Housing for a drill's feed stage. Heights are from the ball screw's axis, lengths from the motor's face.

- Two rails, 7 × 140 mm, lie at height −11, 17 mm each side, centred at 84.5, each with nine M2 screws 15 apart.
- The saddle, 51 wide and 42.5 long, travels 100 mm from 12.5. Its table's underside passes at +12.5.
- A 13 × 5 mm bearing carries the screw at 25 to 30; the saddle straddles it with a 17 mm slot.
- End plates, 58 wide, bear at 5 and 182, each with M3 screws at heights −7 and +5, 23 each side.
- A 1.2 mm cover screws on top.
- The back bolts to a flat bar: M4, 8 each side, at 82 and 136.
- A 14 mm shaft coupling turns at 7.5 to 23.5. The ball nut's flange, 27 wide, stands 7 mm beyond the saddle with its screws, and a bearing retainer, 28 wide, reaches 3.2 mm in from 182.
- Two limit sensors send their leads through the floor at 43 and 146.5, 4.5 to one side. Two cable clips screw to the wall on that side: M3, at height −2, at 25 and 100.

Thrust is 100 N, 41 mm above the screw. It's wiped clean. Ten a year.

Rails, bearing and end plates all align to the screw, so they share one milled trough of 6061, 177 × 58 × 24.8 mm.

The floor is 3 mm thick, just enough to sink the M4 heads under the saddle. Thrust acts 55 mm above the back, so each of those screws sees 5.5 N m / (2 × 54 mm) = 51 N. The 3 mm side walls leave 0.5 mm beside the saddle, and the room inside is 144 mm long for its 142.5.

Each rail is pushed against two ledges, 0.8 mm high and cut in one set-up, so the rails are parallel without truing. The bearing stands in a wall 16 mm wide, inside the saddle's slot.

Both ends stay thick beside their channels to take the M3 threads. The top edge is at +10.8, so cover and table keep 0.5 mm apart. A few small holes pierce the floor and one wall. Nothing is fixed to the other wall, and it stays plain outside: a wipe doesn't reach even into blind holes 1.6 mm wide and 1.5 deep.

The model, in FreeCAD:

```python
"""Stage body. x rises from its back, with the ball screw's axis at x = 14; z runs from the motor's face."""

import FreeCAD as App
import Part
from FreeCAD import Vector

PITCH = {2: 0.4, 3: 0.5, 4: 0.7, 5: 0.8, 6: 1}
TAP_DRILL = {2: 1.6, 3: 2.5, 4: 3.3, 5: 4.2, 6: 5}
CLEAR = {2: 2.4, 3: 3.4, 4: 4.5, 5: 5.5}
SUNK_HEAD = 2.24  # ISO 10642, times the thread
BEARING_TIGHT = 0.01  # N7 seat of the bearing's outer ring
ADAPTER_SCREWS = [(y, z) for y in (-8, 8) for z in (82, 136)]
STAGE_W, STAGE_H, STAGE_Z, STAGE_FLOOR, STAGE_WALL, STAGE_CORNER = 58, 24.8, (5, 182), 3, 3, 3.3
STAGE_ROOM, LOW_CHANNEL, HIGH_CHANNEL = (12, 156), 18, 29
SCREW_X = 14
SCREW_BEARING = (6, 13, 5)
FLOAT_WALL = (25, 30, 16)
RAIL_Y = 17
RAIL_Z = 84.5
RAIL_HOLES = 9
RAIL_PITCH = 15
RAIL_W = 7
LEDGE_W, LEDGE_H, LEDGES = 2, 0.8, ((38, 74), (90, 128))  # each rail is pushed against two ledges
CLIP_REACH = 7
CLIP_X = 5
CLIPS = (25, 100)
COVER_SCREWS = [(-12.5, 8.5), (12.5, 8.5), (-18, 175), (18, 175)]
END_SCREWS = [(x, y) for x in (7, 19) for y in (-23, 23)]
SENSORS = (49, 152.5)
SENSOR_Y = 4.5


def block(x, y, z):
    """A box between two values on each axis."""
    return Part.makeBox(abs(x[1] - x[0]), abs(y[1] - y[0]), abs(z[1] - z[0]), Vector(min(x), min(y), min(z)))


def both(width):
    return -width / 2, width / 2


def drill(d, depth, points, way=(1, 0, 0)):
    """Holes from points on a face that looks along way."""
    return [Part.makeCylinder(d / 2, depth, Vector(*p), Vector(*way) * -1) for p in points]


def tap(d, depth, points, way=(1, 0, 0)):
    """Blind threads, drilled three pitches deeper."""
    return drill(d, depth, points, way) + drill(TAP_DRILL[d], depth + 3 * PITCH[d], points, way)


def countersink(d, points):
    return [
        Part.makeCone((SUNK_HEAD * d) / 2, d / 2, (SUNK_HEAD - 1) * d / 2, Vector(*p), Vector(-1, 0, 0))
        for p in points
    ]


def on_front(x, places):
    """Places (y, z) on a face that looks toward the drill."""
    return [(x, y, z) for y, z in places]


RAIL_SCREWS = [RAIL_Z + (k - (RAIL_HOLES - 1) / 2) * RAIL_PITCH for k in range(RAIL_HOLES)]
LEDGE_Y = RAIL_Y - RAIL_W / 2
CLIP_SCREWS = [(CLIP_X + CLIP_REACH, STAGE_W / 2, z) for z in CLIPS]

low, high = STAGE_Z
body = block((0, STAGE_H), both(STAGE_W), STAGE_Z)

inside = (STAGE_FLOOR, STAGE_FLOOR + STAGE_H)
room = block(inside, both(STAGE_W - 2 * STAGE_WALL), STAGE_ROOM)
room = room.makeFillet(STAGE_CORNER, [e for e in room.Edges if e.BoundBox.XLength > 1])
low_channel = block(inside, both(LOW_CHANNEL), (low - 10, low + 10))
high_channel = block(inside, both(HIGH_CHANNEL), (high - 30, high + 30))
body = body.cut(room.multiFuse([low_channel, high_channel]).removeSplitter())

added = [block((STAGE_FLOOR, SCREW_X + 8.5), both(FLOAT_WALL[2]), FLOAT_WALL[:2])]
for side in (-1, 1):
    for z in LEDGES:
        added.append(
            block((STAGE_FLOOR, STAGE_FLOOR + LEDGE_H), (side * LEDGE_Y, side * (LEDGE_Y - LEDGE_W)), z)
        )
body = body.multiFuse(added).removeSplitter()

holes = drill(3, STAGE_WALL, CLIP_SCREWS, (0, 1, 0))
holes += drill(SCREW_BEARING[1] - BEARING_TIGHT, SCREW_BEARING[2], [(SCREW_X, 0, FLOAT_WALL[1])], (0, 0, 1))
holes += drill(2, STAGE_FLOOR, on_front(STAGE_FLOOR, [(y, z) for y in (-RAIL_Y, RAIL_Y) for z in RAIL_SCREWS]))
holes += drill(CLEAR[4], STAGE_FLOOR, on_front(STAGE_FLOOR, ADAPTER_SCREWS))
holes += countersink(4, on_front(STAGE_FLOOR, ADAPTER_SCREWS))
holes += drill(CLEAR[3], STAGE_FLOOR, on_front(STAGE_FLOOR, [(SENSOR_Y, z - 6) for z in SENSORS]))
holes += tap(3, 5, on_front(STAGE_H, COVER_SCREWS))
holes += tap(3, 7, [(x, y, high) for x, y in END_SCREWS], (0, 0, 1))
holes += drill(3, STAGE_ROOM[0] - low + 0.6, [(x, y, low) for x, y in END_SCREWS], (0, 0, -1))

result = body.cut(holes).removeSplitter()
Part.show(result)
```
